- Joins gear wheel and propeller of a toy quadcopter's rotor, and hands the rotor's lift on to the wheel, which rests against the lower bearing.
- Heights from the ground, along the rotor axis:
  - wheel: bore 2.06, from 29.6 to 34.6, pressed on
  - two ball bearings: bore 2.0, from 34.6 to 37.1 and from 42.5 to 45.0
  - propeller hub: bore 1.87, closed at 50.6, pressed on last
- The wheel goes on first, then the shaft passes up through both bearings, then the hub.
- 7,330 rpm; 10.8 mN·m rated and 15.5 peak; lift 0.8 N.
- Used outdoors in dry air, never oiled.
- 400,000 a year.

Every piece goes on from the top, so the shaft steps down upward: 2.1 mm at the wheel, 2.0 in the bearings, 1.9 at the propeller hub. Nothing is dragged over a seat larger than its own bore.

At the bottom a head, 3.2 mm across and 0.9 thick, sits under the wheel. The lift then passes to the wheel through a solid shoulder and does not rely on the wheel's press fit. At the top it does rely on one: only its press fit keeps the propeller hub on the plain tip. At this volume the head is upset and the tip extruded from wire, with little waste. The 2.0 mm journal is ground to suit the bearings.

The weakest section is the 1.9 mm tip. At peak torque it sees 16 × 15.5 / (π × 1.9³) = 11.5 MPa, which is low for 304 stainless, and that steel needs no oil against rust. The overall length is 21.9 mm.

CAD program (CadQuery, mm):

```python
"""Rotor shaft."""

import cadquery as cq

BEARING_BORE = 2
TOWER_LOW = 34.6
TOWER_TOP = 45
SHAFT_HEAD, SHAFT_SEAT_D, SHAFT_TIP_D, SHAFT_TIP, SHAFT_TOP = 29.6, 2.1, 1.9, 45.6, 50.6


def shaft_section(journal=BEARING_BORE):
    """Half section (r, z) of the rotor shaft: head, gear seat, journal, hub seat."""
    seat, tip = SHAFT_SEAT_D / 2, SHAFT_TIP_D / 2
    return [(0, SHAFT_HEAD - 0.9), (1.4, SHAFT_HEAD - 0.9), (1.6, SHAFT_HEAD - 0.7), (1.6, SHAFT_HEAD), (seat, SHAFT_HEAD), (seat, TOWER_LOW - 0.5), (journal / 2, TOWER_LOW - 0.3),
            (journal / 2, TOWER_TOP), (tip, SHAFT_TIP - 0.3), (tip, SHAFT_TOP - 0.3), (tip - 0.2, SHAFT_TOP), (0, SHAFT_TOP)]


shaft = cq.Workplane("XZ").polyline(shaft_section()).close().revolve(360, (0, 0), (0, 1))

result = shaft
```
